The upper shell of a pool cleaner closes a dirt tub and carries a sealed motor pod; 60,000 are needed a year. From the pool floor under the middle, the tub's opening is 378 x 242 mm at z 75, where a filter tray's rim supports the shell. The pod's lid reaches z 210.5, and its straps fasten upward at x ±66, y ±38, z 206. Nozzle collars, 66.6 mm across where they pass the shell, leave both ends on the line z 126 and turn 40 degrees each way by hand. A handle pulls with 160 N, shared between x ±70. Side mouldings fasten at (x, z) ±58, 178 and ±48, 112, and through one of them the base of a swing plate is screwed on at 0, 213.3. Through the top pass a 10 mm knob stem at (47, 43), a 17.5 mm charging neck at (-14, 30), the 3 mm tether of its cap at (-42, 30) and a 9 mm lamp at (8, 30). Under the top the knob's arm swings a magnet in an 11.8 mm cup, 18 mm from the stem, through 90 degrees from -x to -y, and needs a stop at each end. It stands in sun and chlorinated water.

One ASA moulding, 3.5 mm thick, withstands the sun and joins handle, pod and sides without seams.

- A flat deck of 377 x 241.6 mm drops into the tub's opening. Above it a hump rises to z 226; its ends lean 22.5 degrees and its sides 15.6, so it leaves the mould easily.
- Each handle screw carries 80 N. Under a 6.65 mm head the 3.5 mm top sees 1.1 MPa in shear. Bending governs: as a plate resting on sides 112 mm apart, the top sees 3 x 80 / (2π x 3.5²) x (1.35 ln(2 x 112 / (π x 3.3)) + 1) = 16 MPa. Even doubled at the edge of the screw's hole, that is 32 MPa, under the 45 or so at which ASA yields.
- Posts reach down to the straps, and two ribs bear on the pod's lid, so the straps clamp the pod against them.
- Slides form the nozzle mouths, whose 68 mm bores leave 0.7 mm round the collars. A pad under each takes a stop screw, and ticks every 10 degrees show the setting.
- Two 2.5 mm holes in the top let air out as the machine sinks.

CAD program (build123d, mm):

```python
"""Top cover."""

import functools
import math
from build123d import *

LENGTH = 397
JET_Z = 126  # the line of both pumps and nozzles
COVER_T = 3.5
RIB = 1.8
DRAFT, RIB_DRAFT = 1, 0.6
PILOT_29 = 2.3
PILOT_35, CLEAR_35, BOSS_35 = 2.8, 4, 7.6  # for 3.5 thread-forming screws
DRUM_Y = 145
LEDGE_Y = 121
STEM_D = 3
TOP_Z, COVER_Z, COVER_X = 226, 75, 188.5
NOSE_X, NOSE_Z, NOSE_LEAN, NOSE_R = 116, 208, 22.5, 36  # a point of the end face, its lean, the round into the top
SIDE_Y, SIDE_Z, SIDE_LEAN = 63.5, 209, 15.6  # a point of the face that the flank lies on, and its lean
MOUTH_X, MOUTH_R, MOUTH_BORE_R = 148, 41, 34  # boss round the nozzle
TICKS, TICK_W, TICK_L = range(-40, 41, 10), 0.8, 5  # the nozzle's scale
STOP_X, STOP_Z = 151.5, 82.5  # nozzle's stop screw
FLANK_SCREWS = [(x * side, z) for x, z in ((58, 178), (48, 112)) for side in (-1, 1)]
VENTS = [(-70, -35), (70, -35)]  # let the air out as it sinks
HANDLE_X = 70
BASE_SCREW_Z = 213.3
LID_TOP = 84.5
PORT = (-14, 30)
PORT_D = 17.5
TETHER = (-42, 30)
LAMP = (8, 30)
LAMP_D = 9
STRAP_X = 66
STRAP_TOP = 80
STRAP_SCREW_Y = 38
KNOB = (47, 43)
KNOB_STEM_D = 10
KNOB_OFF = 90
ARM_R = 18
ARM_CUP_D = 11.8
ARM_PEG_D = 5
ARM_STOP = 2 * math.degrees(math.asin((ARM_CUP_D + ARM_PEG_D) / 4 / ARM_R))  # pegs under the cover meet the magnet's cup


def tan(degrees):
    return math.tan(math.radians(degrees))


def polar(radius, degrees):
    return radius * math.cos(math.radians(degrees)), radius * math.sin(math.radians(degrees))


def outline(points, plane=Plane.XY, grow=0.0):
    """A face from corners (u, v) or (u, v, radius), moved outward by grow."""
    corners = [Vector(p[0], p[1]) for p in points]
    turning = math.copysign(1, sum(a.cross(b).Z for a, b in zip(corners, corners[1:] + corners[:1])))
    runs = []
    for k, corner in enumerate(corners):
        into, away = (corner - corners[k - 1]).normalized(), (corners[(k + 1) % len(corners)] - corner).normalized()
        sides = [Vector(way.Y, -way.X) * turning for way in (into, away)]
        corner += (sides[0] + sides[1]) * (grow / (1 + into.dot(away)))
        if len(points[k]) == 2:
            runs.append([corner])
            continue
        radius = max(points[k][2] + grow * math.copysign(1, into.cross(away).Z * turning), 0.3)
        half = math.acos(into.dot(away)) / 2
        crown = corner + (away - into).normalized() * (radius / math.cos(half) - radius)
        runs.append([corner - into * radius * math.tan(half), crown, corner + away * radius * math.tan(half)])
    edges = []
    for run, following in zip(runs, runs[1:] + runs[:1]):
        edges += [Edge.make_three_point_arc(*run)] if len(run) == 3 else []
        edges += [Edge.make_line(run[-1], following[0])] if (run[-1] - following[0]).length > 1e-6 else []
    return plane * Face(Wire(edges))


def box(u0, u1, v0, v1, radius=None):
    return [(u, v, radius) if radius else (u, v) for u, v in ((u0, v0), (u1, v0), (u1, v1), (u0, v1))]


def centred(width, length, radius=None, at=(0, 0)):
    return box(at[0] - width / 2, at[0] + width / 2, at[1] - length / 2, at[1] + length / 2, radius)


def mirrored(half):
    """The whole of an outline that is symmetric about its v axis."""
    return [*half, *((-p[0], *p[1:]) for p in reversed(half))]


def prism(points, start, end, draft=0.0, plane=Plane.XY, grow=0.0):
    """The outline drawn from start to end along the plane's normal, narrowing by the draft."""
    first = outline(points, plane.offset(start), grow)
    if not draft:
        return Solid.extrude(first, plane.z_dir * (end - start))
    last = outline(points, plane.offset(end), grow - abs(end - start) * tan(draft))
    return Solid.make_loft([first.outer_wire(), last.outer_wire()], ruled=True)


def rod(diameter, start, end, draft=0.0, at=(0, 0), plane=Plane.XY):
    """A round boss or pin from start to end along the plane's normal, narrowing by the draft."""
    foot = Plane(plane.from_local_coords((*at, start)), plane.x_dir, plane.z_dir * math.copysign(1, end - start))
    length = abs(end - start)
    return Solid.make_cone(diameter / 2, diameter / 2 - length * tan(draft), length, foot) if draft else Solid.make_cylinder(diameter / 2, length, foot)


def cored(diameter, mouth, end, at=(0, 0), plane=Plane.XY):
    """A moulded hole that narrows from its mouth, and has its diameter half way in."""
    return rod(diameter + abs(end - mouth) * tan(RIB_DRAFT), mouth, end, RIB_DRAFT, at, plane)


def section(points):
    """A half section (radius, z) to revolve about Z."""
    return outline(points, Plane.XZ)


def spun(points):
    return Solid.revolve(section(points), 360, Axis.Z)


def both(*shapes):
    """The shapes, and their twins half a turn about Z."""
    return [*shapes, *(shape.rotate(Axis.Z, 180) for shape in shapes)]


def round_z(shape, angles):
    return [shape.rotate(Axis.Z, angle) for angle in angles]


CUT, KEEP = dict(mode=Mode.SUBTRACT), dict(mode=Mode.INTERSECT)


def nose_x(z):
    return NOSE_X + (NOSE_Z - z) * tan(NOSE_LEAN)


def side_y(z, out=0.0):
    """How far from the middle the cover's side lies, or a face that stands out from it."""
    return SIDE_Y + (SIDE_Z - z) * tan(SIDE_LEAN) + out


def hump_outline(foot):
    return mirrored([(nose_x(foot), foot), (nose_x(TOP_Z), TOP_Z, NOSE_R)])


def hump(inset, foot):
    with BuildPart() as solid:
        add(prism(hump_outline(foot), -DRUM_Y, DRUM_Y, plane=Plane.XZ, grow=-inset))
        add(prism(mirrored([(side_y(foot), foot), (side_y(TOP_Z + 9), TOP_Z + 9)]), -LENGTH, LENGTH, plane=Plane.YZ, grow=-inset), **KEEP)
    return solid.part


JET = Plane((0, 0, JET_Z), (0, 0, -1), (1, 0, 0))  # z runs out of the rear nozzle, x down
POST_Z = JET_Z + STRAP_TOP
UNDER_TOP = TOP_Z - COVER_T


@functools.cache
def cover_room():
    """What the cover encloses, less its bosses and ribs."""
    with BuildPart() as bulge:
        add(rod(2 * (MOUTH_R - COVER_T), NOSE_X, MOUTH_X, plane=JET))
        split(bisect_by=Plane((MOUTH_X - COVER_T, 0, JET_Z), z_dir=(1, 0, tan(RIB_DRAFT))), keep=Keep.BOTTOM)
    with BuildPart() as scoop:
        add(rod(2 * MOUTH_R + 0.6, MOUTH_X - COVER_T - 2, COVER_X, -DRAFT, plane=JET))
        split(bisect_by=Plane((MOUTH_X - COVER_T, 0, JET_Z), z_dir=(1, 0, tan(RIB_DRAFT))), keep=Keep.TOP)
        add(rod(8.4, STOP_Z, JET_Z - MOUTH_BORE_R - 1, -DRAFT, (STOP_X, 0)))
    with BuildPart() as room:
        add(hump(COVER_T, COVER_Z - 2 * COVER_T))
        add(both(bulge.part))
        add(both(scoop.part), **CUT)
        for side in (-1, 1):
            add(both(rod(BOSS_35, POST_Z, TOP_Z, -DRAFT, (STRAP_X, side * STRAP_SCREW_Y))), **CUT)
            add(both(cored(PILOT_35, POST_Z - 1, UNDER_TOP, (STRAP_X, side * STRAP_SCREW_Y))))
            add(prism(centred(RIB, 50, at=(side * 28, -15)), JET_Z + LID_TOP, TOP_Z, -RIB_DRAFT), **CUT)  # these bear on the pod's lid
        for x, z in [*FLANK_SCREWS, (0, BASE_SCREW_Z)]:
            inner = side_y(z) - 10.5
            add(both(prism(centred(6, 30, 2, (x, -inner - 15)), z - 3.4, min(z + 40, TOP_Z), -RIB_DRAFT)), **CUT)
        for angle in (180 - ARM_STOP, 180 + KNOB_OFF + ARM_STOP):  # the knob's stops
            x, y = polar(ARM_R, angle)
            add(rod(ARM_PEG_D, UNDER_TOP - 3, TOP_Z, at=(KNOB[0] + x, KNOB[1] + y)), **CUT)
    return room.part


def nozzle_opening():
    """The scoop round the rear nozzle and its bore; a pad at the foot takes the stop screw."""
    with BuildPart() as opening:
        add(rod(2 * (MOUTH_R - COVER_T) + 0.6, MOUTH_X, COVER_X + 5, -DRAFT, plane=JET))
        add(prism(centred(12, 7.4, at=(MOUTH_R - 2, 0)), MOUTH_X - 1, STOP_X + 3.7, DRAFT, JET), **CUT)
        add(rod(2 * MOUTH_BORE_R, MOUTH_X - COVER_T - 1, COVER_X + 5, -RIB_DRAFT, plane=JET))
    return opening.part


def cover_side_holes():
    """Pilot holes, and slots that core out the bosses above them."""
    places = [*FLANK_SCREWS, (0, BASE_SCREW_Z)]
    pilots = [cored(PILOT_29, side_y(z) + 2, side_y(z) - 9, (x, z), Plane.XZ) for x, z in places]
    slots = [prism(box(x - 1.4, x + 1.4, z + 3.2, min(z + 22, UNDER_TOP - 1), 1), side_y(z), side_y(z) - 8.5, DRAFT, Plane.XZ) for x, z in places]
    return both(*pilots, *slots)


def stop_screw_holes():
    return both(rod(4, STOP_Z - 1, STOP_Z + 6, at=(STOP_X, 0)), rod(3.3, STOP_Z + 6, JET_Z - MOUTH_BORE_R + 1, at=(STOP_X, 0)))


with BuildPart() as cover:
    add(prism(centred(2 * COVER_X, 2 * LEDGE_Y - 0.4, 8), COVER_Z, COVER_Z + COVER_T, DRAFT))  # deck inside the tub's rim
    add(hump(0, COVER_Z + 1))
    add(both(spun([(0, NOSE_X), (MOUTH_R, NOSE_X), (MOUTH_R, MOUTH_X, 1.2), (0, MOUTH_X)]).moved(Location(JET))))
    add(cover_room(), **CUT)
    add(both(nozzle_opening()), **CUT)
    tick = prism(box(-MOUTH_R - 1, 0.5 - MOUTH_R, -TICK_W / 2, TICK_W / 2), MOUTH_X - TICK_L, MOUTH_X + 1)
    add(both(*(mark.moved(Location(JET)) for mark in round_z(tick, TICKS))), **CUT)
    # holes for the fittings
    add([*cover_side_holes(), *stop_screw_holes()], **CUT)
    holes = [(PORT, PORT_D + 0.6), (LAMP, LAMP_D + 0.6), (KNOB, KNOB_STEM_D + 0.4), (TETHER, STEM_D), *((at, 2.5) for at in VENTS), *(((x, 0), CLEAR_35) for x in (-HANDLE_X, HANDLE_X))]
    add([rod(d, UNDER_TOP - 0.5, TOP_Z + 1, at=at) for at, d in holes], **CUT)

result = cover.part
```
